A cross wall ties together the two side beams of a low vehicle, just behind its front casters. X counts from the centre line and Z from the floor. The beams' outer webs have their inner faces at X ±617; their top flanges fill Z 375 to 395 outside X ±465, and the deck lies on Z 395. Through the top middle runs a hat-shaped channel, 172 mm wide outside with its underside at Z 343, and 6 mm thick wings out to X ±170 at Z 389 to 395. Each caster pushes up on the wall with 20 kN at X ±335, held down by the beams' inner webs at X ±497. Cables pass near the middle at Z 230 to 275. A bolt-on strain sensor with two M5 screws 100 mm apart reads the caster load here. Keep 50 mm off the floor. 30 a year.

Between the casters the wall carries a steady moment of 20 kN x 162 mm = 3.2 kN m. I cut it from 10 mm S355, over the full height from Z 50 to 395, with corners notched for the flanges.

The middle is the weak section, because the channel's slot and the cable opening lie one above the other. The slot's floor at Z 343 carries the channel, with 8 mm beside it for the welds. The opening is 280 x 135 mm with 40 mm corners. That leaves strips 48 and 110 mm high, and the stress comes to about 34 MPa.

The sensor goes in the middle of the lower strip, at Z 105, where the strain follows the casters' load. Its holes are tapped after welding. Laser cutting gives the whole outline in one pass.

The model, in OpenSCAD:

```openscad
// Slotted well wall.

$fn = 96;

SIDE = 625;
DECK = 400;
DECK_T = 5;
WEB_T = 8;
BULK_T = 10;
PLATE_T = 20;
TOP = DECK - DECK_T;
UNDER = TOP - PLATE_T;
SILL = 50;
FLANGE_X = 465;
WEB_X = SIDE - WEB_T;
CHANNEL_X = 80;
CHANNEL_WING = 170;
CHANNEL_FLOOR = 349;
CHANNEL_T = 6;
STRAIN_SENSOR = [80, 30, 20];  // length, width, height
EAR = 10;
STRAIN_Z = 105;
BOTH = [-1, 1];
eps = 0.1;

// A rectangle between coordinates.
module span(u0, u1, v0, v1, radius = 0) {
    translate([(u0 + u1) / 2, (v0 + v1) / 2])
        offset(r = radius)
            square([abs(u1 - u0) - 2 * radius, abs(v1 - v0) - 2 * radius], center = true);
}

module profile() {
    difference() {
        span(-WEB_X, WEB_X, SILL, TOP);
        for (side = BOTH)
            span(side * FLANGE_X, side * SIDE, UNDER, DECK);
        span(-140, 140, 160, 295, 40);
        span(-CHANNEL_WING - 1, CHANNEL_WING + 1, TOP - CHANNEL_T, DECK);
        span(-CHANNEL_X - 14, CHANNEL_X + 14, CHANNEL_FLOOR - CHANNEL_T, DECK);
    }
}

// The two fixing holes of the strain sensor.
module ears() {
    for (side = BOTH)
        translate([side * (STRAIN_SENSOR[0] / 2 + EAR), 0, STRAIN_Z])
            rotate([90, 0, 0])
                cylinder(d = 5, h = BULK_T + 2 * eps, center = true);
}

difference() {
    rotate([90, 0, 0])
        linear_extrude(height = BULK_T, center = true)
            profile();
    ears();
}
```
